Three AA cells, about 70 g, sit behind this cover in a toy's chest, and only a tool may open it. The opening is 59.8 × 47.8 mm with R2.1 corners and a recess 1.7 deep; take its centre and the chest's front face as datum. The recess runs down in an ear, R3.8 with flanks at 30°, round a screw 26.9 mm below the centre. There a 7.2 mm socket goes 1.6 mm deeper, and a 4.7 mm bore 0.9 mm deeper still, with room for a 4.5 × 0.8 mm washer. The screw has a 2.2 mm thread, a shank waisted to 1.5 mm and a 4.2 × 1.83 mm head, and must stay with the cover when it is loosened. Two pockets at x ±14, 12.4 wide and 2 deep behind the recess, reach 4.6 mm up under the chest from the opening's upper edge. The cells come within 0.2 mm of the cover, and in an 850 mm fall onto the chest they strike it with some 0.6 J. Yearly need: 200,000.

The cells leave only the recess's depth, so the door is a flat ABS plate, 1.7 mm thick, 0.15 mm smaller than the opening on each side. ABS bends before it breaks, which matters when the cells hit it from inside.

Two tabs, 12 wide and 1.5 thick, hold the top edge. They reach 3.9 mm under the chest because the plate bows in a fall and draws them out; short tabs would let go. The 0.5 mm of slack in their pockets lets the door go in tilted, tabs first.

One screw holds the bottom. Its head sinks flush in a 4.5 mm counterbore, 1.83 deep. The plate alone is thinner than that, so a 6.9 mm boss adds 1.6 mm behind it and leaves 1.47 mm under the head. The hole is 2.4 mm, small enough to keep the head on its seat, and a washer round the screw's waist keeps the loosened screw on the door. How far the plate bows is still to be tried in falls.

The model, in build123d:

```python
"""Battery door. X runs across the chest, Y up and Z forward; the opening's centre on the chest's front face is at (0, 61.2, 31.2)."""

from math import cos, radians
from build123d import *

LEFT = 1
RIGHT = -1
SIDES = (LEFT, RIGHT)
CUT = Mode.SUBTRACT
DRAFT = 1
PLAY = 0.1
SNUG = 0.05
SCREW_HEAD_H = 1.83
CLEAR_D = 2.4
WELL_D = 4.5
TORSO_Y = 61.2
TORSO_D = 62.4
DOOR_W, DOOR_H, DOOR_T, DOOR_R, DOOR_SCREW_Y, DOOR_EAR_D, DOOR_BOSS_H = 59.6, 47.6, 1.7, 2, 34.3, 7.4, 1.6
DOOR_EAR_SLOPE = 30
DOOR_TAB_X = 14
DOOR_TAB_W = 12
DOOR_TAB_T = 1.5
DOOR_TAB_ROOT = 2.1
DOOR_TAB_L = 4  # long, since the cells bow the door in a fall and draw the tabs out from under the chest
DOOR_Z = TORSO_D / 2 - DOOR_T
DOOR_TOP = TORSO_Y + DOOR_H / 2
DOOR_SEAT = TORSO_D / 2 - SCREW_HEAD_H
UP = (Align.CENTER, Align.CENTER, Align.MIN)


def rounded(w, h, r=0, at=(0, 0), turn=0):
    with BuildSketch() as outline:
        with Locations(at):
            if r:
                RectangleRounded(w, h, r, rotation=turn)
            else:
                Rectangle(w, h, rotation=turn)
    return outline.sketch


def drafted(outline, start, end, angle=DRAFT, edge=0, seam=0, mode=Mode.ADD, on=Location(), foot=0):
    """The outline drawn from height start to end, narrowing by the draft; its far edge rounded, its near one chamfered,
    or blended with the radius foot into the wall that it stands on."""
    prism = extrude(outline.face(), abs(end - start), dir=(0, 0, 1), mode=Mode.PRIVATE).solid()
    if angle:
        prism = prism.draft(prism.faces().sort_by(Axis.Z)[1:-1], Plane.XY, angle).solid()
    if edge:
        prism = prism.fillet(edge, prism.faces().sort_by(Axis.Z)[-1].edges())
    if seam:
        prism = prism.chamfer(seam, None, prism.faces().sort_by(Axis.Z)[0].edges())
    if foot:
        sunk = Solid.extrude(Face(outline.face().outer_wire().offset_2d(foot + SNUG)), (0, 0, -PLAY))
        prism = prism.fuse(sunk).solid()
        prism = prism.fillet(foot, holes_in(prism, 0))
    add(on * Pos(Z=start) * (prism if end > start else prism.mirror(Plane.XY)), mode=mode)


def cone(d_start, d_end, start, end, mode=Mode.ADD):
    (low, d_low), (high, d_high) = sorted([(start, d_start), (end, d_end)])
    with Locations((0, 0, low)):
        if d_low == d_high:
            Cylinder(d_low / 2, high - low, align=UP, mode=mode)
        else:
            Cone(d_low / 2, d_high / 2, high - low, align=UP, mode=mode)


def rod(d, start, end, mode=Mode.ADD):
    cone(d, d, start, end, mode)


def holes_in(piece, z):
    """The edges round all that stands on, or is sunk into, the piece's faces at height z."""
    level = piece.faces().filter_by(Plane.XY).filter_by_position(Axis.Z, z - 0.01, z + 0.01)
    return [e for face in level for wire in face.inner_wires() for e in wire.edges()]


def door_outline(grow):
    ear_r = DOOR_EAR_D / 2 + grow
    with BuildSketch() as outline:
        with Locations((0, TORSO_Y)):
            RectangleRounded(DOOR_W + 2 * grow, DOOR_H + 2 * grow, DOOR_R + grow)
        with Locations((0, DOOR_SCREW_Y - ear_r / cos(radians(DOOR_EAR_SLOPE)))):
            Triangle(a=DOOR_W / 2, B=DOOR_EAR_SLOPE, C=DOOR_EAR_SLOPE, align=(Align.CENTER, Align.MAX), rotation=180)
        fillet(outline.vertices().sort_by(Axis.Y)[0], ear_r)
    return outline.sketch


with BuildPart() as door:
    drafted(door_outline(-0.05), DOOR_Z, TORSO_D / 2, 0)
    for s in SIDES:
        tab = rounded(DOOR_TAB_W, DOOR_TAB_ROOT + DOOR_TAB_L, at=(s * DOOR_TAB_X, DOOR_TOP + (DOOR_TAB_L - DOOR_TAB_ROOT) / 2))
        drafted(tab, DOOR_Z, DOOR_Z - DOOR_TAB_T, 0)
    with Locations((0, DOOR_SCREW_Y)):
        rod(DOOR_EAR_D - 0.5, DOOR_Z, DOOR_Z - DOOR_BOSS_H)
        rod(WELL_D, TORSO_D / 2, DOOR_SEAT, CUT)
        rod(CLEAR_D, DOOR_SEAT, DOOR_Z - DOOR_BOSS_H, CUT)

result = door.part
```
